Walls and deck of a steering servo, used in mud; 30,000 a year. Millimetres: x from the case's middle, z from its lowest point.
1. Spans z 3 to 24, outside 41 x 20.2. Sealing cord on top: 0.65; another, in the cover's groove, presses on the flat lower rim. Lid wall: 1.15.
2. Four 2 mm screws: x ±17.5, y ±7.4.
3. Lid pegs, 1.5 x 2: (-4.2, -7.6), (5.15, 7.6).
4. At x -10.2: bearing 9 x 3, top z 24, 133 N. Sensor below: front z 19.3, bush 5, ears' front z 15.6, screws 1.7 at y ±6.7.
5. At x 0.6: bush 4.4 x 1.5, top z 24.2; wheel 15.3, z 24.25 to 25.25.
6. At x 9.6: motor 17, face z 21.8, boss 4.4, M1.6 screws at y ±5.5, locating hole 1.5 at x 15.1. Its 3.8 pinion drives that wheel. Above, a fixed 1.99 pin from z 27.3, inside a turning cap: bore 7.5, ceiling z 29.25.
7. Board top: z 3.8. Lead seal at the -x end: 6.2 x 2.5.
8. Cover key, 1.6, at (18.1, -4.2): must not close reversed.

The hard part is item 6: a fixed pin directly above a spinning pinion. I grow a tower from the deck, 6.6 mm across at its foot, which leaves nearly 0.5 mm inside the turning cap. One side is cut away 1.05 mm from the axis, so the pinion reaches the wheel. The pin is pressed into a 1.97 mm hole in the roof.

Glass-filled nylon, injection moulded, gives all these seats in one shot. The room below is cored from underneath, with 1.3 mm walls and a 1.4 mm deck. The tower's window is formed where core pin and cavity meet, so it needs no slide.

The bearing's seat is 0.05 mm tight and relieved under the inner ring. The motor's boss sits in a 4.42 mm bore, and a 1.3 mm peg enters its locating hole. The long screw holes narrow to 2.1 mm at z 19, where two core pins meet. A block at the lead end stops a reversed cover on its key.

The model, in CadQuery:

```python
"""Middle case."""

import math
import cadquery as cq

CASE_L, CASE_W = 41.0, 20.2  # at the lower seam
END_BOW, CORNER_R = 0.6, 1.6
DRAFT = 0.5  # degrees
SEAM_LOW = 3.0
SEAM_HIGH = 24.0
SEAM_BREAK = 0.12  # the edge above each seam is broken
SCREW_X, SCREW_Y = 17.5, 7.4
WALL = 1.3
TOP_WALL = 1.15
DECK_T = 1.4
INSIDE_R = 0.3
LIP_T, LIP_H, LIP_PLAY, LIP_LEAD = 0.7, 0.7, 0.05, 0.25
PEGS, PEG_D, PEG_L, PEG_PRESS, PEG_RIB_T = [(-4.2, -7.6), (5.15, 7.6)], 1.5, 2.0, 0.02, 1.7
KEY_X = 18.1
KEY_Y = -4.2
KEY_D = 1.6
GROOVE_INSET = 0.36
GROOVE_W = 0.75
GROOVE_DEPTH = 0.52
WAIST_D, WAIST_Z = 2.1, 19.0  # two core pins meet in each screw's hole through the middle case
SCREW_POST_R, SCREW_BOSS_R = 2.1, 2.0
LEDGE_X, LEDGE_Y, CRADLE_X, CRADLE_Z, INNER_RIB_T = -13.6, 7.0, 3.8, 9.0, 0.8
OUTPUT_X = -10.2
MOTOR_PINION_TEETH, WHEEL_1_TEETH, MODULE_1 = 10, 50, 0.3
PINION_3_TEETH, OUTPUT_WHEEL_TEETH, MODULE_3 = 13, 41, 0.4
CENTRE_X = OUTPUT_X + MODULE_3 * (PINION_3_TEETH + OUTPUT_WHEEL_TEETH) / 2
MOTOR_X = CENTRE_X + MODULE_1 * (MOTOR_PINION_TEETH + WHEEL_1_TEETH) / 2  # the far pin stands on the same axis
PINION_1_L, PINION_2_L, PINION_3_L = 3.0, 4.45, 6.4
END_PLAY = 0.2  # in all, for the gears on each pin
CENTRE_PIN_L = 12.4
FAR_PIN_L = 7.8
PIN_SEAT_D = 1.97  # the pins' lower ends are pressed into the deck insert and the tower
INSERT_L = 1.5
INSERT_PRESS = 0.09
INSERT_BOSS_R = 3.0
DECK_INSERT_D = 4.4  # wider than the lid's two inserts, so that they can't be mixed up
DECK_INSERT_Z = SEAM_HIGH + 0.2 - INSERT_L
GEAR_1_Z = DECK_INSERT_Z + INSERT_L + END_PLAY / 4
GEAR_3_Z = GEAR_1_Z + PINION_1_L + END_PLAY / 4
GEAR_TOP = GEAR_3_Z + PINION_3_L
PINION_2_Z = GEAR_TOP - PINION_2_L
TOWER_TOP = PINION_2_Z - END_PLAY / 2
FAR_PIN_Z = DECK_INSERT_Z + CENTRE_PIN_L - FAR_PIN_L
TOWER_R, TOWER_ROOF_Z, TOWER_STEP_Z, TOWER_WINDOW = 3.3, 26.5, 27.6, 1.05
LOWER_BEARING_OUTSIDE, LOWER_BEARING_WIDTH = 9, 3
LOWER_BEARING_Z = SEAM_HIGH - LOWER_BEARING_WIDTH
SEAT_PRESS = 0.05
SEAT_RELIEF_D, SEAT_RELIEF_H = 7.6, 0.25  # under the lower bearing's inner ring
MOTOR_D = 17
MOTOR_L = 18
MOTOR_Z = 21.8
MOTOR_BOSS_D = 4.4
MOTOR_SCREW_PITCH = 11
TOWER_BORE, MOTOR_SCREW_HOLE = MOTOR_BOSS_D + 0.02, 1.8
MOTOR_KEY_R = 5.5
MOTOR_KEY_D = 1.3
MOTOR_KEY_DEPTH = 1.0
POT_H = 4.5
POT_Z = 19.3
POT_BUSH_D = 5
POT_BUSH_PLAY = 0.05
POT_EAR_T = 0.8
POT_SCREW_PITCH = 13.4
POT_SCREW_PILOT = 1.35
POT_BOSS_D = 3.6
BOARD_T = 0.8
BOARD_Z = MOTOR_Z - MOTOR_L - BOARD_T
NOTCH_W, NOTCH_H, NOTCH_DRAFT = 6.2, 2.5, 3  # low, so that the servo tilts lead first into a standard 41.5 x 21 tray
CORNERS = [(x * SCREW_X, y * SCREW_Y) for x in (-1, 1) for y in (-1, 1)]
DECK_Z = SEAM_HIGH - DECK_T


def slope(degrees):
    return math.tan(math.radians(degrees))


def level(z):
    return cq.Workplane("XY", origin=(0, 0, z))


TOP_INSET = (SEAM_HIGH - SEAM_LOW) * slope(DRAFT)  # the case narrows by its draft from seam to seam


def bowed(z, end, half, bow, radius):
    """Straight sides, and two ends that bow out."""
    outline = (
        level(z)
        .moveTo(end - bow, -half)
        .threePointArc((end, 0), (end - bow, half))
        .lineTo(bow - end, half)
        .threePointArc((-end, 0), (bow - end, -half))
        .close()
        .val()
    )
    return outline.fillet2D(radius, outline.Vertices())


def plan(z, inset=0.0):
    """The case's outline at height z."""
    half = CASE_W / 2 - inset
    narrowed = (half / (CASE_W / 2)) ** 2
    return bowed(z, CASE_L / 2 - inset, half, END_BOW * narrowed, max(CORNER_R - inset, 0.35))


def loft(*outlines):
    return cq.Workplane(obj=cq.Solid.makeLoft(list(outlines), True))


def seam_groove(z):
    """A strip that follows the case's outline; it is the same at both seams."""
    edges = [plan(z, TOP_INSET + GROOVE_INSET), plan(z, TOP_INSET + GROOVE_INSET + GROOVE_W)]
    return level(z).newObject(edges).toPending()


def lips(z, inset, clear_r, gaps):
    """The lips of a seam, with their lead-in: they stop short of the screws, and at the gaps."""
    return (
        loft(plan(z, inset), plan(z + LIP_H - LIP_LEAD, inset + 0.01), plan(z + LIP_H, inset + LIP_LEAD))
        .cut(level(z).newObject([plan(z, inset + LIP_T)]).toPending().extrude(LIP_H))
        .cut(blocks(z, 2 * clear_r, 2 * clear_r, *CORNERS).extrude(LIP_H))
        .cut(gaps.extrude(LIP_H))
    )


def corner_blocks(z, x, y, radius):
    """Four blocks that fill the case's corners beyond x and y."""
    sketch = (
        cq.Sketch()
        .rarray(2 * x + 10, 2 * y + 10, 2, 2)
        .rect(10, 10)
        .reset()
        .vertices()
        .fillet(radius)
        .reset()
    )
    return level(z).placeSketch(sketch)


def discs(z, diameter, *centres):
    return level(z).pushPoints(centres).circle(diameter / 2)


def blocks(z, length, width, *centres):
    return level(z).pushPoints(centres).rect(length, width)


def ribs(z, length, width, *centres):
    """Sharp-edged blocks from height z to the deck, which widen upward by the draft."""
    height = DECK_Z - z
    growth = 2 * height * slope(DRAFT)
    rib = (
        cq.Workplane("XY")
        .rect(length, width)
        .workplane(offset=height)
        .rect(length + growth, width + growth)
        .loft(ruled=True)
        .val()
    )
    return level(z).pushPoints(centres).eachpoint(lambda loc: rib.moved(loc), True)


def cones(z, lower_r, upper_r, height, *centres):
    """Cones that stand at height z."""
    cone = cq.Solid.makeCone(lower_r, upper_r, height)
    return level(z).pushPoints(centres).eachpoint(lambda loc: cone.moved(loc), True)


OUTPUT, CENTRE, MOTOR = (OUTPUT_X, 0), (CENTRE_X, 0), (MOTOR_X, 0)
MOTOR_SCREWS = [(MOTOR_X, side * MOTOR_SCREW_PITCH / 2) for side in (-1, 1)]
POT_SCREWS = [(OUTPUT_X, side * POT_SCREW_PITCH / 2) for side in (-1, 1)]


def middle_room():
    """The room under the deck."""
    pot_screw_z = POT_Z - POT_H + POT_EAR_T
    room = loft(plan(SEAM_LOW, WALL), plan(DECK_Z, WALL + TOP_INSET))
    posts = corner_blocks(SEAM_LOW, SCREW_X - SCREW_POST_R, SCREW_Y - SCREW_POST_R, SCREW_POST_R)
    room = room.cut(posts.extrude(DECK_Z - SEAM_LOW, taper=-DRAFT))
    room = room.faces(">Z").edges().fillet(INSIDE_R)
    # ledges for the board, and ribs that guide the motor
    cradle_y = math.sqrt((MOTOR_D / 2 + 0.2) ** 2 - (MOTOR_X - CRADLE_X - INNER_RIB_T / 2 - 0.12) ** 2) + 0.12
    for x, y, z in ((LEDGE_X, LEDGE_Y, BOARD_Z + BOARD_T), (CRADLE_X, cradle_y, CRADLE_Z)):
        room = room.cut(ribs(z, INNER_RIB_T, 4, (x, -y - 2), (x, y + 2)))
    # the block that the cover's key meets, the wrong way round
    room = room.cut(ribs(SEAM_LOW, 4, 2, (KEY_D / 4 - KEY_X - 2, 0.9 - KEY_Y)))
    # seat of the motor with its key, and the boss under the centre pin
    motor_key = discs(MOTOR_Z - MOTOR_KEY_DEPTH, MOTOR_KEY_D, (MOTOR_X + MOTOR_KEY_R, 0))
    room = (
        room.cut(motor_key.extrude(DECK_Z - MOTOR_Z + MOTOR_KEY_DEPTH, taper=-1))
        .cut(blocks(MOTOR_Z, MOTOR_BOSS_D + 2, CASE_W, MOTOR).extrude(DECK_T))
        .cut(discs(MOTOR_Z, 2 * INSERT_BOSS_R, CENTRE).extrude(DECK_T))
    )
    # the lower bearing's cup, whose floor centres the potentiometer, and the bosses for its two ears, webbed to the walls
    cup = discs(POT_Z + 0.1, LOWER_BEARING_OUTSIDE + 2 * WALL, OUTPUT)
    webs = blocks(pot_screw_z, POT_BOSS_D / 2, CASE_W - POT_SCREW_PITCH, (OUTPUT_X, -CASE_W / 2), (OUTPUT_X, CASE_W / 2))
    return (
        room.cut(cup.extrude(DECK_Z - POT_Z, taper=-DRAFT))
        .cut(discs(pot_screw_z, POT_BOSS_D, *POT_SCREWS).extrude(DECK_Z - pot_screw_z))
        .cut(webs.extrude(DECK_Z - pot_screw_z))
        .union(discs(pot_screw_z, POT_SCREW_PILOT, *POT_SCREWS).extrude(DECK_Z - pot_screw_z, taper=DRAFT))
        .union(discs(POT_Z + 0.1, POT_BUSH_D + POT_BUSH_PLAY, OUTPUT).extrude(LOWER_BEARING_Z - POT_Z - 0.1))
        .union(cones(POT_Z + 0.1, POT_BUSH_D / 2 + 0.25, POT_BUSH_D / 2, 0.3, OUTPUT))
    )


def pinion_room():
    """The hollow of the tower."""
    return cones(SEAM_HIGH, TOWER_BORE / 2, TOWER_BORE / 2 - 0.07, TOWER_ROOF_Z - SEAM_HIGH, MOTOR)


bore_r, seat, pocket = TOWER_BORE / 2, (LOWER_BEARING_OUTSIDE - SEAT_PRESS) / 2, (DECK_INSERT_D - INSERT_PRESS) / 2
case = loft(plan(SEAM_LOW, SEAM_BREAK), plan(SEAM_LOW + SEAM_BREAK), plan(SEAM_HIGH, TOP_INSET))
case = case.cut(middle_room())

# seam groove, lips, holes for the pegs and the screws, and the grommet's notch
above, below = SEAM_HIGH - WAIST_Z, WAIST_Z - SEAM_LOW
peg_gaps = blocks(SEAM_HIGH, PEG_RIB_T + 0.8, 4, *PEGS)
case = (
    case.cut(seam_groove(SEAM_HIGH).extrude(-GROOVE_DEPTH))
    .union(lips(SEAM_HIGH, TOP_INSET + TOP_WALL + LIP_PLAY, SCREW_BOSS_R + 0.2, peg_gaps))
    .cut(discs(SEAM_HIGH, PEG_D - PEG_PRESS, *PEGS).extrude(-PEG_L))
    .cut(cones(SEAM_HIGH - 0.2, (PEG_D - PEG_PRESS) / 2, PEG_D / 2 + 0.1, 0.2, *PEGS))
    .cut(cones(WAIST_Z, WAIST_D / 2, WAIST_D / 2 + above * slope(DRAFT), above, *CORNERS))
    .cut(cones(SEAM_LOW, WAIST_D / 2 + below * slope(DRAFT), WAIST_D / 2, below, *CORNERS))
    .cut(blocks(SEAM_LOW, 4, NOTCH_W, (-CASE_L / 2, 0)).extrude(NOTCH_H, taper=NOTCH_DRAFT))
)

# seat of the lower bearing, relieved under its inner ring
case = (
    case.cut(cones(SEAM_HIGH - 0.3, seat, seat + 0.2, 0.3, OUTPUT))
    .cut(discs(SEAM_HIGH, 2 * seat, OUTPUT).extrude(-LOWER_BEARING_WIDTH))
    .cut(discs(SEAM_HIGH, SEAT_RELIEF_D, OUTPUT).extrude(-LOWER_BEARING_WIDTH - SEAT_RELIEF_H))
)

# pocket for the deck insert
case = (
    case.cut(discs(SEAM_HIGH, 2 * pocket, CENTRE).extrude(DECK_INSERT_Z - SEAM_HIGH))
    .cut(cones(SEAM_HIGH - 0.3, pocket, pocket + 0.2, 0.3, CENTRE))
)

# tower over the motor pinion: open toward gear 1, with the far pin in its roof
window = cq.Plane(origin=(MOTOR_X - TOWER_WINDOW, 0, SEAM_HIGH), xDir=(0, 1, 0), normal=(1, 0, -slope(1)))
tower = (
    discs(SEAM_HIGH, 2 * TOWER_R, MOTOR)
    .extrude(TOWER_STEP_Z - SEAM_HIGH, taper=1)
    .intersect(cq.Workplane(window).rect(20, 20).extrude(10))
    .union(discs(TOWER_ROOF_Z, 2 * bore_r - 0.2, MOTOR).extrude(TOWER_TOP - TOWER_ROOF_Z, taper=DRAFT))
)
case = (
    case.union(tower)
    .cut(cones(MOTOR_Z, bore_r + 0.25, bore_r, 0.3, MOTOR))
    .cut(discs(MOTOR_Z, 2 * bore_r, MOTOR).extrude(SEAM_HIGH - MOTOR_Z))
    .cut(pinion_room())
    .copyWorkplane(level(TOWER_TOP))
    .pushPoints([MOTOR])
    .cskHole(PIN_SEAT_D, PIN_SEAT_D + 0.4, 60, depth=TOWER_TOP - FAR_PIN_Z)
    .cut(discs(MOTOR_Z, MOTOR_SCREW_HOLE, *MOTOR_SCREWS).extrude(SEAM_HIGH - MOTOR_Z))
)

result = case
```
